Near the top of a pool cleaner, two foam floats lie in the grooves between a pair of tubes and hold the head up. A cover must shut them in and carry the tubes' outline smoothly into the head.

Datum: the head's mouth face; distances run down the tubes, offsets from the midpoint between them.
- Tubes: 34 mm outside, 47 mm between centres, joined by a 2 mm web.
- Head's mouth: 89.8 mm wide, 56.4 mm deep.
- Floats: each 32 mm wide, reaching 57.4 mm down from the mouth. They stand 24.7 mm from the tubes' middle plane near the mouth and 22.4 mm at the far end.
- Sockets in the head reach 3 mm past the mouth, 18.6 mm in radius round each tube.
- A strap passes one narrow side, 45.5 mm from the midpoint.
- Load: 0.6 N of lift, and hands.
- Solvent cement is available on the line.
- Sun and chlorinated water. 30,000 a year.

The floats only need a light shell, so I make a cup open toward the head, with a 1.6 mm end wall that fits round the tubes and web. A gap of 0.1 mm a side round the tubes holds solvent cement. ASA takes the cement and the sun.

The sides are 1.4 mm thick. Over its 59 mm length the shell tapers from 89 × 53 mm at the head to 84.6 × 48 mm at the free end. The floats taper the same way, and the slope of about 2° a side also lets the piece leave its mould without added draft.

At the mouth the inside radius at each narrow end is 19.6 mm, which clears the 18.6 mm sockets. The outside reaches 44.5 mm from the midpoint, 1 mm short of the strap. The free end's outer edge is rounded to 1.2 mm for hands. The mould parts at the open rim, where the flash line is hidden against the head.

CAD program (FreeCAD, mm):

```python
"""Upper collar.

The origin is at the free end, midway between the tubes; z runs up the tubes, and the head's mouth face is at z = 59.
"""

import math
import FreeCAD as App
import Part
from FreeCAD import Vector

TUBE_D = 34
TUBE_OFF = 23.5  # each tube's centre from the axis
CEMENT = 0.1  # gap a side in cemented seats
WEB = 2
KINK, BODY_TOP = 20, 135
BODY_ROWS = [(KINK, 28, 32, 27, 35), (43, 26.8, 30.3, 25, 32.5), (66, 25.2, 28.2, 23.5, 30.5),
             (89, 24, 26.6, 22, 28.6), (112, TUBE_OFF, 25, 21.3, 27.3), (BODY_TOP, TUBE_OFF, TUBE_OFF, 21, 26.5)]
UPPER_COLLAR_START = 376
HEAD_START = 435
COLLAR_FREE, COLLAR_JOINT = (18.8, 24), BODY_ROWS[-1][3:]
COLLAR_EDGE_R = 1.2
COLLAR_WALL, COLLAR_END_WALL, COLLAR_FILLET = 1.4, 1.6, 0.3


def sin(angle):
    return math.sin(math.radians(angle))


def cos(angle):
    return math.cos(math.radians(angle))


def lobed(z, upper, lower, r, depth, crease=None):
    """The section of body, collars and head: a round lobe over each tube and an arched waist, which is tangent to them unless a crease's angle is given."""
    if crease is None:
        half = (upper + lower) / 2
        waist_r = (half**2 + depth**2 - r**2) / (2 * (depth - r))
        crease = math.degrees(math.atan((waist_r - depth) / half))
    left, right, y = -upper - r * cos(crease), lower + r * cos(crease), r * sin(crease)
    middle = (left + right) / 2
    arcs = [
        Part.Arc(Vector(left, y, z), Vector(-upper - r, 0, z), Vector(left, -y, z)),
        Part.Arc(Vector(left, -y, z), Vector(middle, -depth, z), Vector(right, -y, z)),
        Part.Arc(Vector(right, -y, z), Vector(lower + r, 0, z), Vector(right, y, z)),
        Part.Arc(Vector(right, y, z), Vector(middle, depth, z), Vector(left, y, z)),
    ]
    return Part.Wire([arc.toShape() for arc in arcs])


def oval(z, r, depth):
    """That section round both tubes."""
    return lobed(z, TUBE_OFF, TUBE_OFF, r, depth)


def tube_opening(z):
    """The outline of the twin tube in the end wall of a collar"""
    r = TUBE_D / 2 + CEMENT
    y = WEB / 2 + 2 * CEMENT
    x = TUBE_OFF - math.sqrt(r**2 - y**2)
    outline = [
        Part.Arc(Vector(-x, y, z), Vector(-TUBE_OFF - r, 0, z), Vector(-x, -y, z)),
        Part.LineSegment(Vector(-x, -y, z), Vector(x, -y, z)),
        Part.Arc(Vector(x, -y, z), Vector(TUBE_OFF + r, 0, z), Vector(x, y, z)),
        Part.LineSegment(Vector(x, y, z), Vector(-x, y, z)),
    ]
    return Part.Face(Part.Wire([curve.toShape() for curve in outline]))


def collar_size(part_way, wall=0.0):
    """Radius of the ends and half depth of a collar, from its free end (0) to its joint (1)."""
    return [free + (joint - free) * part_way - wall for free, joint in zip(COLLAR_FREE, COLLAR_JOINT)]


def edges_at(shape, z):
    return [e for e in shape.Edges if abs(e.CenterOfMass.z - z) < 0.01]


def upper_collar_room():
    length = HEAD_START - UPPER_COLLAR_START
    room = Part.makeLoft([oval(COLLAR_END_WALL, *collar_size(COLLAR_END_WALL / length, COLLAR_WALL)),
                          oval(length, *collar_size(1, COLLAR_WALL))], True, True)
    room = room.makeFillet(COLLAR_FILLET, edges_at(room, COLLAR_END_WALL))
    # the opening ends inside the room
    opening = tube_opening(0).extrude(Vector(0, 0, 2 * COLLAR_END_WALL))
    return room.fuse(opening)


def make_upper_collar():
    collar = Part.makeLoft([oval(0, *COLLAR_FREE), oval(HEAD_START - UPPER_COLLAR_START, *COLLAR_JOINT)], True, True)
    collar = collar.makeFillet(COLLAR_EDGE_R, edges_at(collar, 0))
    return collar.cut(upper_collar_room())


result = make_upper_collar()
Part.show(result)
```
